This wheel turns a wiping pad of a window cleaning robot, while air is sucked up through its middle. Datum: pad axis, z=0 on the glass, in mm.

- Shaft: 8 across with flats 5 apart, from its end at z=7.3 to a step at z=14.1. An M3 screw with a 9 mm washer enters from below.
- Seal: a loose PTFE washer, 80 x 88 x 0.5, is pressed down on the wheel at z=15 with 19 N. It must stay centred.
- Chassis ribs above: down to z=16.7.
- Pad ring: pushed on from below by hand, and turned until it finds its place. Bore 100.5, seat at z=5, 24 notches, 4.3 wide at z=6.6 and flaring to 12.8 at z=12, out to radius 54. Four hooks with 45° ramps reach out to radius 37 at z=14.25.
- Torque: 2.76 N m at peak, both ways.
- Wet; 100,000 a year, two per robot.

The wheel must be stiff in torsion yet mostly open. Eight spokes, 2 mm wide and 6 mm deep, join a 13.2 mm hub to the rim, with a thin ring halfway. If the spokes alone carried the peak torque, their roots would see less than 2760 / 8 / 3.6 = 96 MPa. Wet glass-filled nylon has little to spare over that, so the peak has to be tested.

The rim is a 2 mm deck with a skirt. The deck's top, at z=15, is the seal's running face, and a low lip of 79.4 mm centres the PTFE washer. The deck's inner edge, at radius 36.3, flares upwards at 45°. The ring's hooks catch on it and ride out again when pulled, so no tool is needed.

Eight pointed lugs on the skirt drive the ring. The notches' flares all but meet, so the points always find one. If they share the peak evenly, each lug carries 2.76 / 8 / 0.051 = 7 N. The hub's bottom stands 0.3 mm below the shaft's end, so the screw clamps the hub against the shaft's step.

The part in CadQuery (millimetres):

```python
"""Wheel."""

import math
import cadquery as cq

WALL = 2.2
FINE_DRAFT = 0.6
CORNER_R = 0.9  # inside corners between walls of 1.8 to 2
BELLY_Z = 18.3
FLOOR_Z = BELLY_Z + WALL
SEAL_R = (40, 44)
SLIP_T = 0.5
BEARING_BORE = 8
SHAFT_Z = (-13.2, 19.8)
DRIVE_FLATS = 5
DRIVE_Z = -6.4
CLOTH_T = 3
RING_T = 2
CATCH_R = 36.3
WHEEL_R, WHEEL_EDGE_Z, DECK_Z, SPOKES, HUB_D = 50, 13, 15, 8, 13.2
LUG_W = 4
LUG_Z = 6.8
HUB_BOTTOM = FLOOR_Z + SHAFT_Z[0] - 0.3  # proud of the shaft, so that the screw clamps it


def drafted(x0, x1, width, z0, z1):
    """A bar along x, narrowing by the draft on its way down from z0 to z1."""
    return (
        cq.Workplane(cq.Plane((0, 0, z0), (1, 0, 0), (0, 0, -1)))
        .center((x0 + x1) / 2, 0)
        .rect(x1 - x0, width)
        .extrude(z0 - z1, taper=FINE_DRAFT)
    )


def turned(*points):
    """A body of revolution about z, from the (r, z) corners of its section."""
    return cq.Workplane("XZ").polyline(points).close().revolve(360, (0, 0, 0), (0, 1, 0))


def peg(d, z0, z1, draft=FINE_DRAFT):
    """A round boss, d across at z0 and narrowing towards z1."""
    tip = d / 2 - abs(z1 - z0) * math.tan(math.radians(draft))
    return turned((0, z0), (d / 2, z0), (tip, z1), (0, z1))


def add_around(body, tool):
    """The body with the tool repeated at every spoke."""
    for i in range(SPOKES):
        body = body.union(tool.rotate((0, 0, 0), (0, 0, 1), i * 360 / SPOKES))
    return body


def upright(body, r0, r1):
    """The edges that run along the pull, over the height of the spokes, between two radii."""

    def wanted(e):
        box, c = e.BoundingBox(), e.Center()
        return box.zmax - box.zmin > 5 and r0 < math.hypot(c.x, c.y) < r1

    return body.edges().filter(wanted)


r, edge, foot, hub_top = WHEEL_R, WHEEL_EDGE_Z, CLOTH_T + RING_T, FLOOR_Z + DRIVE_Z
lip, crest = SEAL_R[0] - 0.3, DECK_Z + SLIP_T + 0.3  # the lip centres the PTFE washer

point = (
    cq.Workplane("YZ")
    .polyline([
        (-LUG_W / 2 - 1.5, LUG_Z + 2), (-0.2, LUG_Z), (0.2, LUG_Z),
        (LUG_W / 2 + 1.5, LUG_Z + 2), (LUG_W, edge), (-LUG_W, edge),
    ])
    .close()
    .extrude(80)
)
lug = drafted(r - 1, r + 2.2, LUG_W, edge, LUG_Z - 1).intersect(point)

spider = peg(HUB_D, edge, HUB_BOTTOM).union(
    turned((21.1, HUB_BOTTOM), (22.7, HUB_BOTTOM), (22.8, edge), (21, edge))
)
spider = add_around(spider, drafted(5, CATCH_R + 2, 2, edge, HUB_BOTTOM))
spider = upright(spider, 5, 25).fillet(CORNER_R)
spider = spider.union(peg(HUB_D, edge, hub_top, 5))

wheel = turned(
    (0, edge), (r - 2, edge), (r - 1.9, foot), (r - 0.6, foot), (r - 0.1, foot + 1), (r, edge),
    (r - 0.1, DECK_Z - 0.5), (r - 0.6, DECK_Z), (lip, DECK_Z), (lip - 0.02, DECK_Z + SLIP_T), (lip - 0.3, crest),
    (CATCH_R + crest - edge - 0.5, crest), (CATCH_R, edge + 0.5), (0, edge + 0.5),
)
wheel = add_around(wheel, drafted(CATCH_R - 6, r - 1, 2, edge, HUB_BOTTOM))
wheel = upright(wheel, 40, r - 1).fillet(CORNER_R + 0.3)
# the underside of the deck, all round the spokes and the rim
wheel = wheel.faces(cq.selectors.NearestToPointSelector((0, 0, edge))).edges().fillet(CORNER_R)
wheel = wheel.cut(cq.Workplane("XY", origin=(0, 0, foot)).circle(CATCH_R).extrude(crest - foot))
wheel = wheel.union(spider)
wheel = add_around(wheel, lug)  # lugs that drive the pad ring

bore = (
    cq.Workplane("XY", origin=(0, 0, HUB_BOTTOM))
    .circle((BEARING_BORE + 0.1) / 2)
    .extrude(hub_top - HUB_BOTTOM)
    .intersect(cq.Workplane("XY").box(DRIVE_FLATS + 0.1, BEARING_BORE + 2, 60))
)
wheel = wheel.cut(bore)

result = wheel
```
